- Carries the free end of a small motor's screw shaft, both sideways and endways.
- It sits in a 4.00 mm hole through a 1.25 mm steel wall. Datum: the wall's inner face, on the hole's axis.
- The shaft's journal is 1.86 mm across. Its end is a dome of 1 mm radius whose top lies 0.7 mm into the wall.
- The shaft steps up to 2.9 mm across at 1.0 mm inward from the datum, and must not rub there.
- A slider with a flat face and a 3.4 mm central hole ends its travel against this part.
- Thrust: up to 7 N into the wall, never less than a light spring load.
- Speed: up to 1,500 rpm, greased, 0 to 55 °C.
- Up to 1 mm may stand out beyond the wall's outer face.
- 200,000 a year.

Thrust is the main load, so the shaft's dome should turn on a small circle close to the axis. The bore ends in a cone with a 15° slope: the dome touches it 0.26 mm from the centre and centres itself. At a friction of 0.1, 7 N costs about 7 × 0.1 × 0.26 = 0.2 N mm.

Acetal runs well on greased steel, and moulding gives the blind bore and cone in one shot.

- The 4.08 mm barrel is 0.08 mm tight in the wall, with a 0.25 mm chamfer to start it.
- A flange 6 mm across passes the thrust to the wall and gives the slider a stop wider than its 3.4 mm hole.
- The flange is 0.8 mm thick, which leaves 0.2 mm to the shaft's step.
- The bore is moulded 2 mm, 0.14 mm loose, since the cone does the centring. The press in the wall can close it by up to about 0.08 mm, which still leaves 0.06 mm.
- Walls stay near 1 mm: 1.04 round the bore and about 0.87 under the cone's point.

CAD program (OpenSCAD, mm):

```openscad
// Tip bearing. z = 0 is the flange's free face, 0.8 inward of the wall's inner face;
// z runs outward through the wall.

$fn = 96;

SHEET = 1.25;
SEAT_D = 4;
SCREW_X = 0.55;
TIP_DOME_R = 1;
BORE_D = 2;
PIVOT_SLOPE = 15;
TIP_PRESS = 0.08;
FLANGE_D = 6;
FLANGE_T = 0.8;
TIP_BEARING_L = 2.4;
CHAMFER = 0.25;

apex = SHEET + FLANGE_T - SCREW_X + TIP_DOME_R / cos(PIVOT_SLOPE) - TIP_DOME_R;
seat_r = (SEAT_D + TIP_PRESS) / 2;

// the preload keeps its flange on the wall
module bearing() {
    rotate_extrude()
        polygon([
            [FLANGE_D / 2, 0],
            [FLANGE_D / 2, FLANGE_T],
            [seat_r, FLANGE_T],
            [seat_r, TIP_BEARING_L - CHAMFER],
            [seat_r - CHAMFER, TIP_BEARING_L],
            [0, TIP_BEARING_L],
            // the conical floor centres the dome and takes its thrust 0.26 from the axis
            [0, apex],
            [BORE_D / 2, apex - BORE_D / 2 * tan(PIVOT_SLOPE)],
            [BORE_D / 2, 0]
        ]);
}

bearing();
```
